Inner frame of a high-pressure pump module, for two pump variants; 100 a year. x from the middle, y from the module's front, z from the underside.
- Cover: 367.6 inside width, underside z = 200.8, M4 side screws at y = 48/408, z = 60/146. Up to 34 kg stands on it.
- Front, y = 36: keypad screws x = -150/-47, z = 10/195; panel screws x = 14/168, z = 48/195. Pump's liquid end, up to 97 x 56, passes through at (53, 102); outlet tee at (120, 142) or (110, 132); purge valve at (155, 105), screws ±14.
- Rear, y = 420: fan (50, 95), inlet (-130, 90), switch (-130, 132), sockets (-65/-35, 90), rinse pump (135, 110), mixer screws (110/150, 165).
- Floor: feet x = ±135, y = 85/375; drive x = 13.3/120, y = 115/225; supply x = -135/-95, y = 231/309; board x = -148/-48, y = 75/175; motor driver x = 60, y = 280/380; M4 screw for the protective earth (-90, 390).

Everything is fixed to three faces: front, floor and rear. So I fold a U from 1.52 mm DC01, and leave sides and top open for assembly. It is laser-cut, which makes the many openings easy, and painted. Round the earth screw's hole the floor's inner face is masked, 12 mm across, so that the ring terminal lies on bare steel.

Front and rear walls rise to z = 200.8, where the cover rests on them; they carry the 34 kg. Tabs 22 mm deep at their sides stiffen them and hold the clinch nuts for the cover's screws. Side flanges 16 mm high stiffen the floor.

The front has a 146 x 162 mm window for the keypad's back and one of 100 x 59 mm for the pump, which clears the larger liquid end by 1.5 mm all round. A 28.5 mm strip stays between them. Both tee positions are drilled in every piece, so one chassis serves both variants. Slots in the floor let out the air that the rear fan blows in.

CAD program (build123d, mm):

```python
"""Chassis."""

import math
from build123d import *

THIN = 1.21
SHEET = 1.52
THICK = 1.9
CHEEK_T = 2.66
BEND_R = {THIN: 1.5, SHEET: 2, THICK: 2.5, CHEEK_T: 3.5}
UNF10, UNF14 = 4.83, 6.35  # 10-32 high-pressure port, 1/4-28 low-pressure port
PITCH = {3: 0.5, 4: 0.7, 5: 0.8, 6: 1, 8: 1.25, 10: 1.5, UNF10: 0.794, UNF14: 0.907}
CONE_D = (3.2, 2)
CLEAR = {3: 3.4, 4: 4.5, 5: 5.5, 6: 6.6, 8: 9}
CLINCH = {3: (4.2, 6.3, 1.5), 4: (5.4, 7.9, 2)}  # self-clinching nuts: hole, body, height
LEAD_IN = 0.4


def grid(first, second):
    return [(a, b) for a in first for b in second]


def square(side, at=(0, 0)):
    return grid((at[0] - side / 2, at[0] + side / 2), (at[1] - side / 2, at[1] + side / 2))


def about(middle, size):
    return middle - size / 2, middle + size / 2


def row(count, pitch, middle=0):
    return [middle + (k - (count - 1) / 2) * pitch for k in range(count)]


SWITCH_CUT = (22, 28)
FAN, FAN_HOLES = 60, 50
INLET_CUT, INLET_HOLES = (28, 32), 40  # IEC 60320 C14 inlet with fuse drawer
DRIVE_HOLES = 100
WASH_PUMP_HOLES = about(0, 48)
CASE_W = 370
CASE_H = 202
CASE_FRONT = 36
CASE_BACK = 420
SKIN = THIN  # of a case's cover, on which the modules above stand
CASE_FEET = grid(about(0, 270), (85, 375))
CASE_SCREWS = grid((CASE_FRONT + 12, CASE_BACK - 12), (60, 146))
BEZEL_X = (-185, -12)
BEZEL_SCREWS, PANEL_SCREWS = grid((-150, -47), (10, 195)), grid((14, 168), (48, 195))
CASE_FAN, CASE_INLET, CASE_SWITCH, CASE_SOCKETS = (50, 95), (-130, 90), (-130, 132), grid(about(-50, 30), [90])  # rear wall; the fan blows on the pump's motor
RINSE_PUMP_AT = (135, 110)  # on each pump's rear wall, with its tube outside the case
MIXER_AT = (130, 165)  # on the rear wall's wet side, where a leaking fitting drips clear of mains, sockets and fan
CASE_SUPPLY_AT = (-115, 270)
CASE_SUPPLY_HOLES = (40, 78)
CASE_BOARD_AT, CASE_BOARD_SIZE, CASE_EARTH, PUMP_DRIVE_AT = (-98, 125), (110, 110), (-90, 390), (60, 330)
CASE_BOARD_HOLES = grid(about(0, CASE_BOARD_SIZE[0] - 10), about(0, CASE_BOARD_SIZE[1] - 10))
PUMP_X = 53
PUMP_Z = 102
TEE_AT = {"twin": (120, 142), "single": (110, 132)}
PURGE_AT = (155, 105)
CRANKCASE_W = 104
CHEEK_FEET, CHEEK_FOOT_X = (115, 225), 15
PURGE_SCREWS = about(0, 28)
OPTICS_AT = (85, 205, 85)
PILLARS = grid(about(0, 96), about(0, 116))
LAMP_SUPPLY_AT = (-20, 330)
BAY_X = (54, 156)
BAY_Z = (42.5, 143)
PAN_SCREWS = grid(about(sum(BAY_X) / 2, 80), [28.5])
PAN_DRAIN = (110, 110)
PANEL_PEGS = grid((35, 147), [175])
ADD, CUT = Mode.ADD, Mode.SUBTRACT
WAY = {"x": Vector(1, 0, 0), "y": Vector(0, 1, 0), "z": Vector(0, 0, 1)}
MIDDLE = [(0, 0)]


def spot(axis, level, at=(0, 0)):
    """The point at that level of an axis; at: its two other coordinates, in the order x, y, z."""
    return Vector(*{"x": (level, *at), "y": (at[0], level, at[1]), "z": (*at, level)}[axis])


def across(axis, level):
    return {"x": Plane.YZ, "y": Plane.XZ, "z": Plane.XY}[axis].offset(-level if axis == "y" else level)


def prism(axis, span, corners, mode=ADD):
    """Extrudes an outline of corners (a, b) or (a, b, radius)."""
    with BuildSketch(across(axis, span[0])) as outline:
        Polygon(*[c[:2] for c in corners], align=None)
        for c in corners:
            if len(c) > 2 and c[2]:
                fillet(outline.vertices().sort_by_distance((*c[:2], 0))[0], c[2])
    extrude(outline.sketch, span[1] - span[0], WAY[axis], mode=mode)


def block(x, y, z, r=0, axis="z", mode=ADD):
    """A block between two sizes on each axis; r rounds the edges along one of them."""
    span, a, b = {"x": (x, y, z), "y": (y, x, z), "z": (z, x, y)}[axis]
    prism(axis, span, [(a[0], b[0], r), (a[1], b[0], r), (a[1], b[1], r), (a[0], b[1], r)], mode)


def shapes(axis, span, spots, draw, mode=ADD):
    """Extrudes a pattern of one sketched shape."""
    with BuildSketch(across(axis, span[0])) as pattern:
        with Locations(*spots):
            draw()
    extrude(pattern.sketch, span[1] - span[0], WAY[axis], mode=mode)


def folded(axis, span, line, t):
    """Sheet of thickness t that lies to the left of a line, bent at its corners."""
    points, r = [Vector(*p) for p in line], BEND_R[t]
    ways = [(b - a).normalized() for a, b in zip(points, points[1:])]
    near, far = [], []
    for p, before, after in zip(points, [ways[0], *ways], [*ways, ways[-1]]):
        turn = before.cross(after).Z
        q = p + Vector(-before.Y - after.Y, before.X + after.X) * (t / (1 + before.dot(after)))
        radii = (0, 0) if abs(turn) < 1e-6 else (r + t, r) if turn > 0 else (r, r + t)
        near.append((p.X, p.Y, radii[0]))
        far.append((q.X, q.Y, radii[1]))
    prism(axis, span, near + far[::-1])


def inset(span, by):
    return span[0] + by, span[1] - by


def flat_of(span, t):
    """What stays flat between two bends."""
    return inset(span, BEND_R[t] + t)


def shifted(spots, by):
    return [(a + by[0], b + by[1]) for a, b in spots]


def hole(axis, d, span, spots=MIDDLE, kind="through", pitch=None, frame=Location()):
    """Holes from the first level to the second. kind: through, point (blind, as drilled), flat (counterbore), sink (countersunk for a screw of size d),
    tap (blind), tap flat (a port with a flat floor), tap through, fit (a blind H7 seat), fit through, cone (a steel ferrule's seat),
    ream (a blind sealing bore), flare (a pointed seat or lead-in) or fine (a passage drilled on from a floor)."""
    depth, p = abs(span[1] - span[0]), pitch or PITCH.get(d, 0)
    core = round(d - p, 1)
    side = {"through": lambda: [(d, 0), (d, depth), (0, depth)],
            "flat": lambda: [(d, 0), (d, depth), (0, depth)],
            "ream": lambda: [(d, 0), (d, depth), (0, depth)],
            "point": lambda: [(d, 0), (d, depth), (0, depth + 0.18 * d)],
            "fine": lambda: [(d, 0), (d, depth), (0, depth + 0.18 * d)],
            "cone": lambda: [(d, 0), (CONE_D[1], depth), (0, depth)],
            "flare": lambda: [(d, 0), (0, depth)],
            "sink": lambda: [(2.24 * d + 0.1, 0), (CLEAR[d], (2.24 * d + 0.1 - CLEAR[d]) / 2), (CLEAR[d], depth), (0, depth)],
            "tap": lambda: [(d, 0), (d, depth), (core, depth), (core, depth + 3 * p), (0, depth + 3 * p + 0.18 * core)],
            "tap flat": lambda: [(d, 0), (d, depth), (core, depth), (core, depth + 2 * p), (0, depth + 2 * p)],
            "tap through": lambda: [(d, 0), (d, depth), (0, depth)],
            "fit": lambda: [(d + 2 * LEAD_IN, 0), (d, LEAD_IN), (d, depth), (0, depth)],
            "fit through": lambda: [(d + 2 * LEAD_IN, 0), (d, LEAD_IN), (d, depth), (0, depth)]}[kind]()
    cutter = Solid.revolve(Face(Wire.make_polygon([(0, 0, 0), *[(dia / 2, 0, z) for dia, z in side]])), 360, Axis.Z)
    way = WAY[axis] * math.copysign(1, span[1] - span[0])
    add([frame * Plane(spot(axis, span[0], s), z_dir=way).location * cutter for s in spots], mode=CUT)


def vents(axis, span, at):
    """A fan's slots and its four screw holes."""
    shapes(axis, span, grid([at[0]], row(5, 8, at[1])), lambda: SlotOverall(FAN - 14, 5), CUT)
    hole(axis, CLEAR[4], span, square(FAN_HOLES, at))


def rear_openings(span, inlet, sockets):
    block(about(inlet[0], INLET_CUT[0]), span, about(inlet[1], INLET_CUT[1]), 1, "y", CUT)
    hole("y", CLINCH[3][0], span, grid(about(inlet[0], INLET_HOLES), [inlet[1]]))
    shapes("y", span, sockets, lambda: Rectangle(20, 20), CUT)


def case_supply_screws():
    return shifted(grid(about(0, CASE_SUPPLY_HOLES[0]), about(0, CASE_SUPPLY_HOLES[1])), CASE_SUPPLY_AT)


def cheeks_x():
    """The left face of each cheek."""
    return PUMP_X - CRANKCASE_W / 2 - CHEEK_T, PUMP_X + CRANKCASE_W / 2


def cheek_feet():
    return grid([x + CHEEK_FOOT_X for x in cheeks_x()], CHEEK_FEET)


def lamp_supply_screws():
    return grid([LAMP_SUPPLY_AT[0]], about(LAMP_SUPPLY_AT[1], 80))


def pump_drive_screws():
    return grid([PUMP_DRIVE_AT[0]], about(PUMP_DRIVE_AT[1], DRIVE_HOLES))


def rinse_pump_screws():
    return shifted(grid(WASH_PUMP_HOLES, [0]), RINSE_PUMP_AT)


detector = False

t, x, y, top = SHEET, about(0, CASE_W - 2 * SKIN), (CASE_FRONT, CASE_BACK), CASE_H - SKIN
front, rear, floor, tab = (y[0], y[0] + t), (y[1], y[1] - t), (0, t), 22
with BuildPart() as chassis:
    folded("x", flat_of(x, t), [(y[0], top), (y[0], 0), (y[1], 0), (y[1], top)], t)
    folded("y", inset(y, tab + 4), [(x[0], 16), (x[0], 0), (x[1], 0), (x[1], 16)], t)
    folded("z", (24, top - 12), [(x[0], y[0] + tab), (x[0], y[0]), (x[1], y[0]), (x[1], y[0] + tab)], t)
    folded("z", (24, top - 12), [(x[1], y[1] - tab), (x[1], y[1]), (x[0], y[1]), (x[0], y[1] - tab)], t)
    for span in ((x[0], x[0] + t), (x[1], x[1] - t)):
        hole("x", CLINCH[4][0], span, CASE_SCREWS)
    block(about(sum(BEZEL_X) / 2, 146), front, (24, 186), 5, "y", CUT)
    hole("y", CLEAR[3], front, BEZEL_SCREWS)
    vents("y", rear, CASE_FAN)
    rear_openings(rear, CASE_INLET, CASE_SOCKETS)
    block(about(CASE_SWITCH[0], SWITCH_CUT[0]), rear, about(CASE_SWITCH[1], SWITCH_CUT[1]), mode=CUT)
    hole("z", CLINCH[4][0], floor, CASE_FEET)
    hole("z", CLEAR[4], floor, [*case_supply_screws(), *pump_drive_screws(), CASE_EARTH])
    hole("z", 4.2, floor, shifted(CASE_BOARD_HOLES, CASE_BOARD_AT))
    shapes("z", floor, grid([0], row(4, 12, 80)) if detector else grid([65], row(4, 12, 80)), lambda: SlotOverall(70, 5), CUT)
    if detector:
        block(inset(BAY_X, 3), front, inset(BAY_Z, 3), 5, "y", CUT)
        hole("y", CLEAR[3], front, PAN_SCREWS)
        hole("y", CLEAR[4], front, PANEL_PEGS)
        hole("z", 12, floor, [PAN_DRAIN])
        hole("z", CLEAR[4], floor, lamp_supply_screws() + shifted(PILLARS, OPTICS_AT))
    else:
        block(about(PUMP_X, 100), front, about(PUMP_Z, 59), 1, "y", CUT)
        hole("y", CLEAR[3], front, PANEL_SCREWS)
        hole("y", CLEAR[4], front, [*TEE_AT.values(), *shifted(grid(PURGE_SCREWS, [0]), PURGE_AT)])
        hole("y", 18, front, [PURGE_AT])
        hole("y", CLEAR[4], rear, grid(about(MIXER_AT[0], 40), [MIXER_AT[1]]))
        hole("y", 30, rear, [RINSE_PUMP_AT])
        hole("y", CLINCH[3][0], rear, rinse_pump_screws())
        hole("z", CLEAR[4], floor, cheek_feet())

result = chassis.part
```
